A drone's petrol tank has a large service opening, closed by a hand-turned lid. This ring joins lid and tank.

- Datum: the tank's flat upper skin, z 0. The tank is polyethylene, 3 mm thick, with a 110 mm hole.
- The lid, also polyethylene, has a plug 89.8 mm across. Its 4 mm O-ring sits at z -6 in a groove of 83 mm root diameter and wants 10 to 15% squeeze.
- Three lugs on the lid, 14 mm wide and 120 degrees apart, reach a radius of 52.7 mm and lie from z 0.9 to 4.6. Above them the lid's neck is 93.2 mm across.
- The lid locks with a 20 degree turn, clockwise from above. Its rim, 126 mm across, comes down at z 8.
- A 4 mm stop pin under the rim, at radius 56.5 mm and midway between two lugs, reaches z 4.5.
- The tank's vent cap, 52 mm across, stands 102 mm from the lid's centre. Seen from above, it must lie 42 degrees clockwise of the locked stop pin, within 10 degrees, so that the lid's 164 mm grip clears it.
- M4 ball plungers must click into a flute on each lug.
- Petrol, vibration, careless users. 80 a year.

Petrol swells polyethylene, so I use HDPE too: ring, lid and tank then grow together, and the ring can be spin-welded to the tank. A 109.9 mm spigot centres it in the hole for that. The spin welder must be one that stops at a set angle, or the lid's grip can strike the vent cap.

The seal bore is 90 mm. It leaves 3.5 mm over the groove's root, which squeezes the O-ring by 12%. It runs 11 mm below the skin and starts with a taper, so the ring slides in without being cut.

Above it, a 106 mm chamber takes the lugs under a 3 mm lip of 94 mm bore. Three 18 mm gates through the lip let the lugs in, 20 degrees from where they lock. A slot 4.4 mm wide and 4 mm deep runs through the same 20 degrees and stops the pin at both ends, so the user feels open and shut.

Three radial M4 holes at the lugs' locked places take the ball plungers. The ring is turned, then the gates, slot and holes are milled and drilled.

CAD program (OpenSCAD, mm):

```openscad
// Lid collar.

$fn = 240;
eps = 0.01;

TANK_WALL = 3;
SPIGOT_PLAY = 0.1;
// twist lock
COLLAR_H = 8;
COLLAR_D = 120;
COLLAR_BORE = 106;
COLLAR_LIP = 94;
LID_TWIST = 20;
COLLAR_SPIGOT = 110;
SEAL_BORE = 90;
SEAL_DEPTH = 11;

LIP_T = 3;
LUG_W = 14;
LUG_ANGLES = [60, 180, 300];
LUG_FLOOR = 0.5;
GATE_R = 2.5;
PLUNGER_D = 4;
PLUNGER_Z = 2.9;
PLUNGER_DEPTH = (COLLAR_D - COLLAR_BORE) / 2 + 0.5;
STOP_R = 56.5;
STOP_SLOT = 4.4;
STOP_SLOT_DEPTH = 4;

spigot_r = (COLLAR_SPIGOT - SPIGOT_PLAY) / 2;
ledge = COLLAR_H - LIP_T;

COLLAR_OUTSIDE = [
    [SEAL_BORE / 2 + 3, -SEAL_DEPTH],
    [SEAL_BORE / 2 + 3, -TANK_WALL],
    [spigot_r, -TANK_WALL],
    [spigot_r, 0],
    [COLLAR_D / 2, 0],
    [COLLAR_D / 2, COLLAR_H]
];
COLLAR_INSIDE = [
    [COLLAR_LIP / 2, COLLAR_H],
    [COLLAR_LIP / 2, ledge],
    [COLLAR_BORE / 2, ledge],
    [COLLAR_BORE / 2, LUG_FLOOR]
];
SEAL_SEAT = [
    [SEAL_BORE / 2 + 1, LUG_FLOOR],
    [SEAL_BORE / 2, LUG_FLOOR - 2.5],
    [SEAL_BORE / 2, -SEAL_DEPTH]
];

function arc(r, from, to, step, at = [0, 0]) =
    [for (t = [from:step:to]) at + r * [cos(t), sin(t)]];

module gate() {
    x0 = 40;
    x1 = COLLAR_BORE / 2 + 0.2;
    width = LUG_W + 4;
    offset(r = GATE_R) offset(delta = -GATE_R)
        translate([x0, -width / 2]) square([x1 - x0, width]);
}

// A slot with round ends along an arc that starts on +x.
module arc_slot(r, angle, width) {
    w = width / 2;
    polygon(concat(
        arc(r + w, 0, angle, 1),
        arc(w, angle + 5, angle + 175, 5, r * [cos(angle), sin(angle)]),
        arc(r - w, angle, 0, -1),
        arc(w, 185, 355, 5, [r, 0])
    ));
}

module plunger_seat() {
    translate([COLLAR_D / 2 + eps, 0, PLUNGER_Z])
        rotate([0, -90, 0])
            cylinder(d = PLUNGER_D, h = PLUNGER_DEPTH + eps);
}

difference() {
    rotate_extrude()
        polygon(concat(COLLAR_OUTSIDE, COLLAR_INSIDE, SEAL_SEAT));

    // gates for the lid's lugs
    for (a = LUG_ANGLES)
        rotate([0, 0, a + LID_TWIST])
            translate([0, 0, ledge - eps])
                linear_extrude(height = LIP_T + 2 * eps) gate();

    translate([0, 0, COLLAR_H - STOP_SLOT_DEPTH])
        linear_extrude(height = STOP_SLOT_DEPTH + eps)
            arc_slot(STOP_R, LID_TWIST, STOP_SLOT);

    for (a = LUG_ANGLES)
        rotate([0, 0, a]) plunger_seat();
}
```
